- Grips 1.75 mm plastic filament and drives it, forward and back, from a stepper motor's shaft.
- Datum: the motor's face and shaft axis.
- Shaft: 4.98 mm, standing out 24 mm, with a flat 0.5 mm deep that starts 2 mm from the face.
- The motor's boss, 22 mm across, stands 2 mm out; stay clear of it.
- The filament passes at right angles to the shaft, 10 mm from the face, its centre 6 to 6.2 mm from the axis. A grooved idler, 13 mm across and 4 mm wide, presses it on the gear.
- Pinch: up to 125 N. Push: 35 N. Motor torque: up to 0.4 N m.
- Feed: at most 0.2 mm for each 1/200 turn.
- The gear's place along the shaft must be adjustable at assembly.
- Printer air, 40 °C.
- 20,000 a year.

With the filament's centre about 6 mm out, the teeth must reach 5.5 mm, so the gear is 11 mm across. That feeds at most π x 11 / 200 = 0.17 mm a step.

Brass C360 cuts cleanly at this small size. The 26 involute teeth, module 0.4, are thinned by 0.15 mm until they are nearly pointed, because they have to dent the plastic and not mesh with another gear.

The gear is 11 mm long: a 5 mm hub toward the motor, then 6 mm of teeth. With the hub 2.5 mm from the face, the teeth run from 7.5 to 13.5 mm and cover the filament line with room to adjust. The hub is 9 mm across, below the 9.2 mm tooth roots, so the hob runs out freely. Two M3 cross holes, 90° apart, take set screws. One bears on the flat and carries the torque; the other locks the gear against rocking.

CAD program (CadQuery, mm):

```python
"""Drive gear. Z = 0 is the hub's end, 2.5 mm out from the motor's face; Z runs along the shaft, away from the motor."""

from math import acos, cos, pi, radians, sin, tan
import cadquery as cq

SHAFT_D = 5
GEAR_D, TEETH, MODULE, PRESSURE_ANGLE, THINNING, TOOTH_BEVEL = 11, 26, 0.4, 20, 0.15, 0.5
GEAR_L = 11
HUB_D = 9
HUB_L = 5
SET_D = 3
SET_ANGLE = 90
SHIFT, ROOT_D = (GEAR_D / MODULE - TEETH - 2) / 2, GEAR_D - 4.5 * MODULE


def flank(r, side, turn):
    """The point at radius r on one flank of the tooth that points along the angle turn."""
    pressure, pitch_r = radians(PRESSURE_ANGLE), MODULE * TEETH / 2
    thickness = MODULE * (pi / 2 + 2 * SHIFT * tan(pressure)) - THINNING
    roll = acos(min(pitch_r * cos(pressure) / r, 1))
    angle = thickness / (2 * pitch_r) + tan(pressure) - pressure - tan(roll) + roll
    return r * cos(turn + side * angle), r * sin(turn + side * angle)


root, tip = ROOT_D / 2, GEAR_D / 2
middle = (root + tip) / 2
step = 2 * pi / TEETH

# Outline of the teeth, one tooth and the root after it at a time
outline = cq.Workplane("XY").moveTo(*flank(root, -1, 0))
for i in range(TEETH):
    turn = i * step
    gap = turn + step / 2
    outline = (
        outline.threePointArc(flank(middle, -1, turn), flank(tip, -1, turn))
        .lineTo(*flank(tip, 1, turn))
        .threePointArc(flank(middle, 1, turn), flank(root, 1, turn))
        .threePointArc((root * cos(gap), root * sin(gap)), flank(root, -1, turn + step))
    )
teeth = outline.close().extrude(GEAR_L)

# Hub and tooth bevel; the bevel's cone runs on past the tips
blank_r = 2 * tip - root
blank = (
    cq.Workplane("XZ")
    .polyline([(0, 0), (HUB_D / 2, 0), (HUB_D / 2, HUB_L), (blank_r, HUB_L),
               (blank_r, GEAR_L - 2 * TOOTH_BEVEL), (root, GEAR_L), (0, GEAR_L)])
    .close()
    .revolve(360, (0, 0, 0), (0, 1, 0))
)

gear = blank.intersect(teeth).faces("<Z").workplane(origin=(0, 0, 0)).hole(SHAFT_D)

# Set screw holes, from the axis out through one side of the hub
set_hole = cq.Workplane("YZ", origin=(0, 0, HUB_L / 2)).circle(SET_D / 2).extrude(GEAR_D)
for a in (0, SET_ANGLE):
    gear = gear.cut(set_hole.rotate((0, 0, 0), (0, 0, 1), a))

result = gear
```
